- Lies between a soft-cased lithium battery and the underside of a small quadcopter's deck. The craft lands on its battery.
- Datum: centre of the deck, nose toward -y.
- Battery: 20 mm wide, 44 mm long, 23 g, centred on y = 8. A strap pulls it up against this part.
- The strap's two legs stand 20 mm apart, inside to inside.
- Screw heads, 3.5 mm across and 1.1 mm high, project from the deck at (±10, ±10) and (±5, 22). They must not dent the cells.
- The battery is changed every few minutes of flying and slides in lengthwise. This part must stay behind, and the battery must not creep in flight.
- 6,000 a year.

Screw heads 1.1 mm high under a soft battery call for something thicker that gives way round them. A 2.5 mm foam leaves 1.4 mm over each head. It also grips the battery under the strap's pull and softens landings.

The foam is self-adhesive, so it stays on the deck when the battery comes out. It is cut on a steel-rule die, a cheap tool that suits a plain outline.

The pad is 19.5 mm wide, which leaves 0.25 mm to each leg of the strap. At that width it reaches over the inner 1.5 mm of the heads at x = ±10. Its length is 38 mm, centred on y = 6, so it runs from y = -13 to 25 and covers the rear pair at y = 22 as well. The corners are rounded to 2 mm, so they are less likely to peel when a battery slides past.

The part in build123d (millimetres):

```python
"""Battery pad. The origin is the middle of its battery side, at y = 6 from the deck's centre; z points up to the deck."""

from build123d import *

PAD_T = 2.5
PAD_W = 19.5
PAD_L = 38.0
PAD_R = 2.0

with BuildPart() as pad:
    with BuildSketch():
        RectangleRounded(PAD_W, PAD_L, PAD_R)
    extrude(amount=PAD_T)

result = pad.part
```
